This cover shields the camera and electronics of a 41 g indoor quadcopter in 2 m falls, and must let out the camera unit's 1.2 W. From the floor under the craft's middle, x aft and z up, it is held by 1.4 mm screws with 2.7 mm heads at three points: at x = 0, y = ±18.0 on the camera clip's 4.4 mm eyes, whose tops are at z = 23.3, and at x = 18.0, y = 0 on a 2.8 mm post tip at z = 22.5, round which it presses a soft sleeve down to z = 22.0. The 9.2 mm lens has its face centred at x = -20.2, z = 35.7, looking 25 degrees up, with 14 mm wide boards behind it; an aerial with a 2.2 mm sleeve leaves through the roof, and a 3 mm collar on its lead must take any pull. Beside the cover, 40 mm rotors turn about x = ±26.5, y = ±26.5 in ducts whose rims, like the bridge ahead of the cover, are at z = 21.5. The craft may be 55 mm high, and 50,000 covers are needed a year.

A cover that is struck often should flex, so it is PP with a 0.8 mm shell. The scoop in each cheek thins this to about 0.4 mm; before the mould is cut, the scoops must move 0.2 mm outward, which leaves 0.6 mm. Injection moulding gives openings, bosses and screw seats in one shot.

A smooth hull, about 50 mm long and 19 wide, covers the camera and reaches z = 46.1. Two feet spread from it to the side screws. Each screw sits in a well about 4 mm wide with a 1 mm floor, and a tube from the roof reaches the rear post, where a socket 0.5 mm deep locates on its tip.

The lens opening is 9.8 mm wide, 0.3 mm clear on each side, and 12.2 mm high: the tilted barrel takes 10.2 mm and its clearance 0.6, and the cover must rise 1.4 mm, until its chin is over the bridge, before it slides off along the barrel. Three vents a side and a 23 mm roof slot, of which the rear screw's tube fills about 6 mm, let the heat out. The vent rows and the lens opening need a slide each; the roof openings follow the mould's main pull.

Under each of two roof holes, a funnel narrows from 3.4 to 2.4 mm. It guides the aerial's sleeve in and stops the collar.

The model, in build123d:

```python
"""Canopy."""

import functools
import math
from build123d import *

BOARD_HOLES = 25.5  # side of the square on whose corners the craft's four posts stand
POST_CIRCLE = BOARD_HOLES / math.sqrt(2)
DRAFT = 1
POST_TOP = 22.5
SPIGOT, SPIGOT_SOCKET = 0.5, 2.9  # each post's tip enters a socket in the camera clip or the canopy
POST_SCREW_CLEAR = 1.6
SHELL, RIM = 0.8, POST_TOP - SPIGOT
HULL = 0.43, [
    (18, -21.6, 29.1, 9.7, 2.4, 2.1),
    (22, -21.5, 28.7, 9.6, 2.4, 2.1),
    (26, -21.2, 27.9, 9.5, 2.4, 2.2),
    (30, -20.7, 25.6, 9.3, 2.4, 2.4),
    (34, -19.9, 21.6, 9, 2.4, 2.7),
    (38, -18.8, 16.3, 8.6, 2.4, 3),
    (41, -17.5, 11.3, 8, 2.4, 3.2),
    (43.4, -15.6, 6.1, 7, 2.4, 3.1),
    (45, -12.8, 1.2, 5.2, 2.3, 2.7),
    (45.8, -10, -2.4, 3.1, 2.1, 2.2),
    (46.1, -7.9, -4.6, 1.4, 2, 2),
]
SADDLE = 0.55, [  # the two feet, one body across the hull
    (17, -12.6, 10.2, 22.3, 1.7, 1.9),
    (22, -11.4, 9.4, 21.9, 1.7, 1.9),
    (24.5, -9.4, 8.6, 21.3, 1.75, 1.9),
    (27, -6.4, 7.6, 19.8, 1.85, 1.9),
    (28.6, -3.4, 6.6, 17.3, 2, 2),
    (29.5, -0.8, 5.2, 13.5, 2, 2),
    (29.8, 0.8, 3.8, 8, 2, 2),
]
SADDLE_BLEND, FOOT_TIP = 2, 21.2  # each foot ends in a flat
SHOULDER_R, SHOULDER = 2.6, [(-7, 4.7, 41.9), (-2, 5, 41.9), (3, 5.1, 41), (9, 4.8, 38.8), (15, 4, 35.7), (21, 2.6, 31.2)]  # a low ridge above the vents: the middles of its sections
CHIN_PROUD, CHIN_TOP = 0.25, 30.7  # the chin runs up to the eye as a raised strip
CHIN_FOOT, CHIN_WIDE, CHIN_BACK = 20.2, 6, -19.5
WELL_D, WELL_FLOOR, WELL_MOUTH, FOOT_HOLLOW = 4, 1, 27.6, 18.6
SCALLOP_TOP, SCALLOP_R, SCALLOP_AFT, SCALLOP_IN = 30.2, 4.3, 0.8, 2
VENT_WIDE, VENT_FIRST, VENT_PITCH = 1.6, -4.1, 5.15
VENTS = [(28.4, 42.2), (29.8, 41.8), (30.6, 40.8)]  # foot and top of each
EYE_WIDE, EYE_HIGH, EYE_Z = 9.8, 12.2, 34.7
ROOF_SLOT, ROOF_SLOT_WIDE = (0.8, 24), (5.8, 3.6)
ROOF_HOLE, ROOF_HOLE_D = (-2.3, 4.5), 2.4  # the antenna's sleeve passes through
FUNNEL_D, FUNNEL_FOOT, FUNNEL_HIGH = 3.4, 42.4, 0.9  # leads the antenna in from below and seats its collar
DIMPLE_AT, DIMPLE_WAY, DIMPLE_R, DIMPLE_LONG = (-9.4, 10.3, 43.3), (10, 0.2, 3), 3.5, 18
CLIP_PLATE = 1.3
CLIP_FOOT = 1.8
LEG_EYE = 4.4
UP = (Align.CENTER, Align.CENTER, Align.MIN)
DOWN = (Align.CENTER, Align.CENTER, Align.MAX)
FAR = 60


def lean(high, angle=DRAFT):
    return high * math.tan(math.radians(angle))


def turned(points, arc=360, start=0):
    """A polygon of (radius, z) turned about z."""
    with BuildPart() as body:
        with BuildSketch(Plane.XZ.rotated((0, 0, start))):
            Polygon(*points, align=None)
        revolve(axis=Axis.Z, revolution_arc=arc)
    return body.part


def mirrored(points):
    """A polygon from its right half."""
    return [*points, *[(-a, b) for a, b in reversed(points)]]


def waterline(row, widest, count=32):
    """Points round one waterline, from the tail; it is widest at that share of its length."""
    z, front, rear, half, full_front, full_rear = row
    middle, points = front + widest * (rear - front), []
    for k in range(count):
        c, s = math.cos(math.tau * k / count), math.sin(math.tau * k / count)
        long, full = (rear - middle, full_rear) if c > 0 else (middle - front, full_front)
        out = (abs(c) ** full + abs(s) ** full) ** (-1 / full)
        points.append(Vector(middle + long * out * c, half * out * s, z))
    return points


def skin(shape, wall=0):
    """A smooth body through waterlines, or the one that lies a wall further in."""
    widest, rows = shape
    grid, wires = [waterline(row, widest) for row in rows], []
    for i, ring in enumerate(grid):
        points = []
        for k, point in enumerate(ring):
            along = ring[(k + 1) % len(ring)] - ring[k - 1]
            rise = (grid[i + 1][k] - point).normalized() + (point - grid[i - 1][k]).normalized() if 0 < i < len(grid) - 1 else Vector(0, 0, 1)
            points.append(point - wall * (along.cross(rise).normalized() if i < len(grid) - 1 else Vector(0, 0, 1)))
        wires.append(Wire([Edge.make_spline(points, periodic=True, parameters=list(range(len(points) + 1)))]))
    return Solid.make_loft(wires)


@functools.cache
def canopy_outside():
    """Hull and feet, blended, down past the rim."""
    with BuildPart() as body:
        add(skin(HULL))
        add(skin(SADDLE))
        with Locations((0, 0, CHIN_FOOT - 1)):
            Box(2 * FAR, 2 * FAR, FAR, align=UP, mode=Mode.INTERSECT)
        seams = [e for e in body.edges() if abs(e.center().Y) > 5 and e.bounding_box().size.Z > 1]
        fillet(seams, SADDLE_BLEND)
        with BuildSketch(Plane.YZ):
            Polygon(*mirrored([(FOOT_TIP + lean(RIM), 0), (FOOT_TIP - lean(FAR - RIM), FAR)]), align=None)
        extrude(amount=FAR, both=True, mode=Mode.INTERSECT)
        for side in (-1, 1):
            for x, y, z in SHOULDER:
                with BuildSketch(Plane((x, side * y, z), x_dir=(0, -side, 0), z_dir=(1, 0, 0))):
                    Circle(SHOULDER_R)
            loft()
        add(chin_strip())
    return body.part


def chin_strip():
    with BuildPart() as strip:
        with BuildSketch(Plane.YZ.offset(CHIN_BACK + 1.5)):
            Polygon(*mirrored([(CHIN_WIDE / 2 + 0.8, CHIN_FOOT - 0.5), (CHIN_WIDE / 2 + 0.4, CHIN_TOP)]), align=None)
        extrude(amount=FAR, dir=(-1, 0, 0))
        add(skin(HULL, -CHIN_PROUD), mode=Mode.INTERSECT)
    return strip.part


def side_wells(wall=0):
    """The screw well in each foot, which opens into a scallop for the driver, or with a wall the boss round it."""
    floor, r = RIM + CLIP_PLATE + (0 if wall else WELL_FLOOR), WELL_D / 2 + wall
    with BuildPart() as pair:
        for side in (-1, 1):
            with BuildSketch(Plane((0, side * POST_CIRCLE, floor))):
                Circle(r - lean(WELL_MOUTH - floor))
            with BuildSketch(Plane((0, side * POST_CIRCLE, WELL_MOUTH - wall / 2))):
                Circle(r)
            with BuildSketch(Plane((SCALLOP_AFT, side * (POST_CIRCLE - SCALLOP_IN), SCALLOP_TOP - wall / 2))):
                Circle(SCALLOP_R + wall)
            loft(ruled=True)
    return pair.part


@functools.cache
def canopy_room():
    """The hollow under the shell; the tips of the feet stay full, but for a seat for the clip's eye."""
    with BuildPart() as room:
        add(skin(SADDLE, SHELL))
        with BuildSketch(Plane.YZ):
            Polygon(*mirrored([(FOOT_HOLLOW + lean(RIM), 0), (FOOT_HOLLOW - lean(RIM), 2 * RIM)]), align=None)
        extrude(amount=FAR, both=True, mode=Mode.INTERSECT)
        with Locations((0, 0, RIM + CLIP_PLATE)), GridLocations(0, 2 * POST_CIRCLE, 1, 2):
            Cone(LEG_EYE / 2 + 0.2, LEG_EYE / 2 + 0.1, 2 * CLIP_PLATE, align=DOWN)
        add(side_wells(SHELL + 0.1), mode=Mode.SUBTRACT)
        add(skin(HULL, SHELL))
        with Locations((ROOF_HOLE[0], 0, FUNNEL_FOOT)), GridLocations(0, 2 * ROOF_HOLE[1], 1, 2):
            Cone(FUNNEL_D / 2 + SHELL, FUNNEL_D / 2 + SHELL + lean(4), 4, align=UP, mode=Mode.SUBTRACT)
            Cone(FUNNEL_D / 2, ROOF_HOLE_D / 2, FUNNEL_HIGH, align=UP)
    return room.part


def spigot_socket():
    r = SPIGOT_SOCKET / 2
    return turned([(0, 0), (r + 0.15, 0), (r, 0.15), (r, SPIGOT), (0, SPIGOT)])


@functools.cache
def tail_boss():
    """The tube that hangs from the roof onto the rear post."""
    with BuildPart() as boss:
        with Locations((POST_CIRCLE, 0, RIM)):
            Cone(WELL_D / 2 + SHELL, WELL_D / 2 + SHELL + lean(RIM), RIM, align=UP)
        add(skin(HULL, SHELL / 2), mode=Mode.INTERSECT)
        with Locations((POST_CIRCLE, 0, RIM)):
            add(spigot_socket(), mode=Mode.SUBTRACT)
    return boss.part


def wells():
    """The three screw wells with their holes."""
    floor, r = POST_TOP + WELL_FLOOR, WELL_D / 2
    with BuildPart() as cut:
        add(side_wells())
        with Locations((POST_CIRCLE, 0, floor)):
            Cone(r - 0.1, r - 0.1 + lean(RIM), RIM, align=UP)
        with Locations(*[post * Pos(0, 0, seat) for post, seat in zip(POSTS[1:], SCREW_SEATS[1:])]):
            Cylinder(POST_SCREW_CLEAR / 2, WELL_FLOOR, align=DOWN)
    return cut.part


def roof_openings():
    """The long slot and the two antenna holes."""
    with BuildPart() as cut:
        with BuildSketch(Plane.XY.offset(RIM + 3)) as plan:
            Polygon(*[(x, side * wide / 2) for side in (-1, 1) for x, wide in list(zip(ROOF_SLOT, ROOF_SLOT_WIDE))[::-side]], align=None)
            fillet(plan.vertices(), 1.2)
            with Locations(ROOF_HOLE, (ROOF_HOLE[0], -ROOF_HOLE[1])):
                Circle(ROOF_HOLE_D / 2)
        extrude(amount=FAR / 2)
    return cut.part


def vents(side):
    with BuildPart() as cut:
        with BuildSketch(Plane.XZ.offset(-side * 3)):
            for k, (foot, top) in enumerate(VENTS):
                with Locations((VENT_FIRST + k * VENT_PITCH, (foot + top) / 2)):
                    RectangleRounded(VENT_WIDE, top - foot, 0.5)
        extrude(amount=FAR / 2, dir=(0, side, 0))
    return cut.part


def lens_opening():
    with BuildPart() as cut:
        with BuildSketch(Plane.YZ.offset(-12)):
            with Locations((0, EYE_Z)):
                SlotOverall(EYE_HIGH, EYE_WIDE, rotation=90)
        extrude(amount=FAR / 2, dir=(-1, 0, 0))
    return cut.part


def dimples():
    """A shallow scoop in each cheek."""
    with BuildPart() as cut:
        with BuildSketch(Plane(DIMPLE_AT, x_dir=DIMPLE_WAY, z_dir=Vector(DIMPLE_WAY).cross(Axis.Y.direction))):
            with BuildLine():
                arc = EllipticalCenterArc((0, 0), DIMPLE_LONG / 2, DIMPLE_R, start_angle=0, arc_size=180)
                Line(arc @ 0, arc @ 1)
            make_face()
        revolve(axis=Axis(DIMPLE_AT, DIMPLE_WAY))
        mirror(about=Plane.XZ)
    return cut.part


def under_rim():
    """All that lies below the rim and the chin."""
    with BuildPart() as cut:
        with Locations((0, 0, RIM)):
            Box(2 * FAR, 2 * FAR, FAR, align=DOWN)
        with BuildSketch(Plane.XY.offset(CHIN_FOOT)):
            with Locations((CHIN_BACK, 0)):
                Rectangle(6, CHIN_WIDE, align=(Align.MAX, Align.CENTER))
        extrude(amount=RIM - CHIN_FOOT + 1, taper=-15, mode=Mode.SUBTRACT)
    return cut.part


POSTS = [Rot(0, 0, bearing) * Pos(POST_CIRCLE, 0, 0) for bearing in (180, 270, 0, 90)]  # front, left, rear, right
SCREW_SEATS = [RIM + CLIP_FOOT, RIM + CLIP_PLATE + WELL_FLOOR, POST_TOP + WELL_FLOOR, RIM + CLIP_PLATE + WELL_FLOOR]

with BuildPart() as canopy:
    add(canopy_outside())
    for cut in (canopy_room(), under_rim(), roof_openings(), vents(1), vents(-1), lens_opening(), dimples()):
        add(cut, mode=Mode.SUBTRACT)
    add(tail_boss())
    add(wells(), mode=Mode.SUBTRACT)

result = canopy.part
```
